- Mixes release agent into an air jet for one die face, and shuts the agent off when the air stops.
- Datum: centre of its foot; x rearward, z up.
- Foot: gasketed plate with M5 threads 70 × 55 mm apart and a 9 mm mist hole at (0, −14). Room: x ±45, y −35 to +43.
- Above: G1/2 air pipe over the mist hole; G1/8 agent fitting at (−17, 10).
- Inside, over the mist hole: an air nozzle with a 16 mm collar, its tip at z 8.
- Along x, at y 10, z 18: a poppet with 10 mm stem and 22 mm piston, shutting a 3 mm orifice at x −7.5. Its spring gives 65 N shut and 89 N open, behind an M26 × 1.5 plug at the rear. A 6 mm needle with M8 × 1 thread enters from the front. An M4 set screw from above, at x −31, keeps it from coming out.
- Air 6.5 bar, agent 5 bar. 400 a year.

All passages fit in one block of 6061, 84 × 66 × 44 mm, with no outside pipework to leak or clog. It is milled from five sides and anodised against the agent.

The air bore steps down from the G1/2 thread to the nozzle's seat. Below that, a 14 mm ring surrounds the nozzle and narrows to an 8 mm mixing bore. Agent fills the ring and the jet tears it off.

Two cross passages, drilled from one side and plugged, do the switching. One leads agent from the poppet to the ring. The other leads air to the piston's front, an annulus of 302 mm²: the poppet starts to lift at 65 / 302 = 0.215 N/mm², or 2.2 bar, and is fully open at 3.

The valve's axis at z 18 leaves 5 mm of metal under the plug's thread. Cones at the steps in the bores lead the O-rings in uncut. The poppet's side is milled last, so a flat drill leaves a clean seat.

The model, in CadQuery:

```python
"""Atomizer body."""

from math import radians, tan
import cadquery as cq

M4, M5, M6 = (4, 0.7), (5, 0.8), (6, 1)
M8F, M26F = (8, 1), (26, 1.5)
G1_8, G1_2 = (9.728, 0.907), (20.955, 1.814)
TAP_DRILL = {M6: 5, M8F: 7, M26F: 24.5, G1_8: 8.8, G1_2: 19}
CLEAR = {M5: 5.5}
TAPER = tan(radians(30))  # of the 60 degree cones
BODY_L, BODY_W, BODY_H, BODY_HOLES = 84, 66, 44, (70, 55)
AIR_AT = (0, -14)
NOZZLE_COLLAR = 16
NOZZLE_Z = 18
NOZZLE_T = 6
RING_D = 14
RING_Z = 11
MIXING_D = 8
MIST_D = 9
VALVE_Y, VALVE_Z = 10, 18
NEEDLE_D, NEEDLE_SEAT, ORIFICE, POPPET_SEAT, STEM_D, PISTON_D, PISTON_FROM, PLUG_L = 6, -14, 3, -7.5, 10, 22, 6, 10
KEEPER_X, LIQUID_X, VENT_X = -31, -17, 28.5
JET_AT, PILOT_AT = (-4.5, 15), (8, 27)
PIPE_IN = 12
NOZZLE_TOP = NOZZLE_Z + NOZZLE_T


def bore(body, at, *steps):
    """Flat-bottomed steps (diameter, depth), down from the workplane."""
    for d, depth in steps:
        body = body.cut(at.circle(d / 2).extrude(-depth))
    return body


def taper(body, at, depth, large, small):
    """A 60 degree cone at a step in the bore."""
    top = at.plane.toWorldCoords((0, 0, -depth))
    height = (large - small) / 2 / TAPER
    return body.cut(cq.Workplane(obj=cq.Solid.makeCone(large / 2, small / 2, height, top, at.plane.zDir * -1)))


AIR_PORT = [(G1_2[0], PIPE_IN + 3), (TAP_DRILL[G1_2], BODY_H - NOZZLE_TOP), (NOZZLE_COLLAR, BODY_H - NOZZLE_Z), (RING_D, BODY_H - RING_Z), (MIXING_D, BODY_H)]
LIQUID_PORT = [(G1_8[0], 9), (TAP_DRILL[G1_8], 11), (ORIFICE, BODY_H - VALVE_Z)]
NEEDLE_BORE = [(M8F[0], 9), (TAP_DRILL[M8F], 13.5), (NEEDLE_D, BODY_L / 2 + NEEDLE_SEAT), (ORIFICE, BODY_L / 2 + POPPET_SEAT)]
POPPET_BORE = [(M26F[0], PLUG_L + 2.5), (TAP_DRILL[M26F], PLUG_L + 5), (PISTON_D, BODY_L / 2 - PISTON_FROM), (STEM_D, BODY_L / 2 - POPPET_SEAT)]
CROSS_BORE = [(M6[0], 8), (TAP_DRILL[M6], BODY_W / 2 - AIR_AT[1] - 2)]
KEEPER_BORE, VENT_BORE = (M4[0], BODY_H - VALVE_Z), (2, BODY_H - VALVE_Z - 11)
NEEDLE_CONE = (NEEDLE_BORE[1][1], NEEDLE_D + 0.8, NEEDLE_D)
PISTON_CONE, STEM_CONE = (POPPET_BORE[1][1], PISTON_D + 2, PISTON_D), (POPPET_BORE[2][1], STEM_D + 1.4, STEM_D)
NOZZLE_CONE, OUTLET_CONE = (AIR_PORT[1][1], NOZZLE_COLLAR + 0.6, NOZZLE_COLLAR), (0, MIST_D, MIXING_D)
CROSS_HOLES = [cq.Workplane("ZX", origin=(x, BODY_W / 2, z)) for x, z in (JET_AT, PILOT_AT)]  # agent to the nozzle, and air to the piston
KEEPER = cq.Workplane("XY", origin=(KEEPER_X, VALVE_Y, BODY_H))

body = (
    cq.Workplane("XY")
    .box(BODY_L, BODY_W, BODY_H, centered=(True, True, False))
    .faces(">Z")
    .workplane()
    .rarray(*BODY_HOLES, 2, 2)
    .hole(CLEAR[M5])
)

air = cq.Workplane("XY", origin=(*AIR_AT, BODY_H))
body = bore(body, air, *AIR_PORT)
body = taper(body, air, *NOZZLE_CONE)
body = taper(body, cq.Workplane("YX", origin=(*AIR_AT, 0)), *OUTLET_CONE)

needle = cq.Workplane("ZY", origin=(-BODY_L / 2, VALVE_Y, VALVE_Z))
body = bore(body, needle, *NEEDLE_BORE)
body = taper(body, needle, *NEEDLE_CONE)

poppet = cq.Workplane("YZ", origin=(BODY_L / 2, VALVE_Y, VALVE_Z))
body = bore(body, poppet, *POPPET_BORE)
body = taper(body, poppet, *PISTON_CONE)
body = taper(body, poppet, *STEM_CONE)

body = bore(body, cq.Workplane("XY", origin=(LIQUID_X, VALVE_Y, BODY_H)), *LIQUID_PORT)
body = bore(body, cq.Workplane("XY", origin=(VENT_X, VALVE_Y, BODY_H)), VENT_BORE)
body = bore(body, KEEPER, KEEPER_BORE)
for cross in CROSS_HOLES:
    body = bore(body, cross, *CROSS_BORE)

result = body
```
